Two of these run side by side as the last stage of a telescopic boom, joined by straps welded across their tops. Weight here costs reach, so keep it light.

Measure from the rear end. Underneath, each sits on two guide blocks centred at 154 and 436 mm, with 4 mm aluminium pads between. Each block has four M5 threads, 32 mm apart across and 36 mm along, and its screws must be driven from above. A bracket for the scanning head is welded on top from 1750 mm onward; the head's 14 kg hangs at 2365 mm, and one of the two may have to carry all of it. A nose piece closes the front. A 42 mm cable hose enters one of the two from the front.

Room is 100 mm wide, 90 mm high and 2 m long. Four a year, both alike.

The hose wants a hollow section with more than 42 mm inside, and the long overhang wants depth. A 70 × 70 × 3 mm box in 6061-T6 has 64 mm inside and weighs 4 kg at 1880 mm, which gives the head's bracket 130 mm of seat.

At the front block, 14 kg on a 1.93 m lever plus the tube's own 4 kg makes about 285 N m. With the screw holes taken out, the stress there is about 22 MPa, low even for metal softened by welding. Stiffness matters more: the head sinks about 10 mm from the bending of a single tube alone, of which over 1 mm comes from the stretch between the two blocks.

The tube is sawn to length. After the pads are welded on, eight 5.5 mm holes go through the floor for the block screws, with a 10 mm hole above each, so that screw and key can enter from the top.

CAD program (CadQuery, mm):

```python
"""Inner tube."""

import cadquery as cq

CLEAR = {3: 3.4, 4: 4.5, 5: 5.5, 6: 6.6, 8: 9, 10: 11, 12: 13.5, 16: 17.5}  # ISO 273 clearance holes
RAIL_L = 1780
BLOCK_L, BLOCK_HOLES = 78, (32, 36)  # four M5 in a block, across and along
STROKE, EXTENDED = 1400, 155  # of each moving stage
INNER = (70, 70, 3)
MIDDLE_L = 1820
INNER_L = 1880
MIDDLE_Y, INNER_Y = -920, -850
RAIL_S = (MIDDLE_L - RAIL_L) / 2
RAIL_Y = (MIDDLE_Y + RAIL_S - EXTENDED, MIDDLE_Y + RAIL_S)  # the rear ends of the lower and upper rails; holes and blocks count from there
OVERRUN = 10  # rail that is left at each end when the buffers are met
BLOCK_AT = (EXTENDED + OVERRUN + BLOCK_L / 2, EXTENDED + RAIL_L - STROKE - OVERRUN - BLOCK_L / 2)
BLOCK_SCREWS = [(i * BLOCK_HOLES[0] / 2, s + j * BLOCK_HOLES[1] / 2) for s in BLOCK_AT for i in (-1, 1) for j in (-1, 1)]


def box_tube(w, h, wall, length):
    """A box section along +Y from the origin."""
    r = 2 * wall
    outside = cq.Workplane("XZ").rect(w, h).extrude(-length).edges("|Y").fillet(r)
    inside = cq.Workplane("XZ").rect(w - 2 * wall, h - 2 * wall).extrude(-length).edges("|Y").fillet(r - wall)
    return outside.cut(inside)


def block_holes(high, rail):
    """In a tube's floor for the blocks' screws, with a hole for the key above each."""
    points = [(x, rail + s) for x, s in BLOCK_SCREWS]
    screws = cq.Workplane("XY").pushPoints(points).circle(CLEAR[5] / 2).extrude(-high)
    keys = cq.Workplane("XY").pushPoints(points).circle(10 / 2).extrude(high)
    return screws, keys


tube = box_tube(*INNER, INNER_L)
for holes in block_holes(INNER[1], RAIL_Y[1] - INNER_Y):
    tube = tube.cut(holes)

result = tube
```
